Job: set the gap between the discs of a hand grain mill, by fingers alone, in steps as fine as 0.1 mm.

The screw pushes on a hardened 9 mm ball in the end of the shaft, and the ball turns against it at about 50 turns a minute. Take that contact as datum. The screw runs in an M8 × 1.25 thread 12.5 mm long, on the shaft's axis. The outer face of that threaded boss lies 12.5 mm behind the contact at the coarsest setting and 15 mm when the discs are shut. An M8 wing nut, 10.4 mm thick at its hub, locks against this face and needs 8 mm to back off.

Forced against shut discs, the screw carries 1,500 N. It gets a smear of food grease, and is taken out for washing. 50,000 a year.

Bent wire gives screw and handle in one piece, cheaply. Steel C10C wire of 7.14 mm is close to the pitch diameter of M8, so rolling raises the full thread without cutting. Zinc plating protects it.

One turn moves the disc 1.25 mm, so a twelfth of a turn gives the 0.1 mm step. The eye is about 34 mm wide, enough for finger and thumb to judge that. It is left just open, which saves a weld.

The thread is 36 mm long: 15 mm to the boss's face with the discs shut, 10.4 mm for the wing nut and 8 mm for backing it off make 33.4 mm. At 1,500 N the core, about 33 mm², sees 45 MPa.

The tip is the part that wears, since the ball turns on a small spot. It is case hardened and ground flat; the rest stays soft enough to bend.

The part in FreeCAD (millimetres):

```python
"""Fineness screw."""

import FreeCAD as App
import Part
from FreeCAD import Vector
from math import cos, radians, sin

FINENESS = dict(d=8, pitch=1.25, wire=7.14, thread=36, shank=37, flare=35, radius=8, side=18, close=29, end=14)  # 9/32 inch wire; the eye stays just open


def eye_bends(flare, radius, side, close, end, **_):
    """The three bends of an eye, each with the straight after it."""
    a = radians(flare)
    back = 2 * (radius * (1 - 2 * cos(a)) + side * sin(a))
    return [(flare, side), (-90 - flare, round(back, 1)), (-90 - close, end)]


def polar(length, angle):
    return Vector(length * cos(radians(angle)), length * sin(radians(angle)), 0)


sizes = FINENESS

point = Vector(sizes["shank"], 0, 0)
path = [Part.LineSegment(Vector(0, 0, 0), point).toShape()]
heading = 0
for angle, straight in eye_bends(**sizes):
    half_chord = 2 * sizes["radius"] * sin(radians(abs(angle) / 4))
    chord = 2 * sizes["radius"] * sin(radians(abs(angle) / 2))
    middle = point + polar(half_chord, heading + angle / 4)
    bend_end = point + polar(chord, heading + angle / 2)
    heading += angle
    path.append(Part.Arc(point, middle, bend_end).toShape())
    point = bend_end + polar(straight, heading)
    path.append(Part.LineSegment(bend_end, point).toShape())

profile = Part.Wire(Part.Circle(Vector(0, 0, 0), Vector(1, 0, 0), sizes["wire"] / 2).toShape())
screw = Part.Wire(path).makePipeShell([profile], True, False)
rod = Part.makeCylinder(sizes["d"] / 2, sizes["thread"], Vector(0, 0, 0), Vector(1, 0, 0))

result = screw.fuse(rod).removeSplitter()
Part.show(result)
```
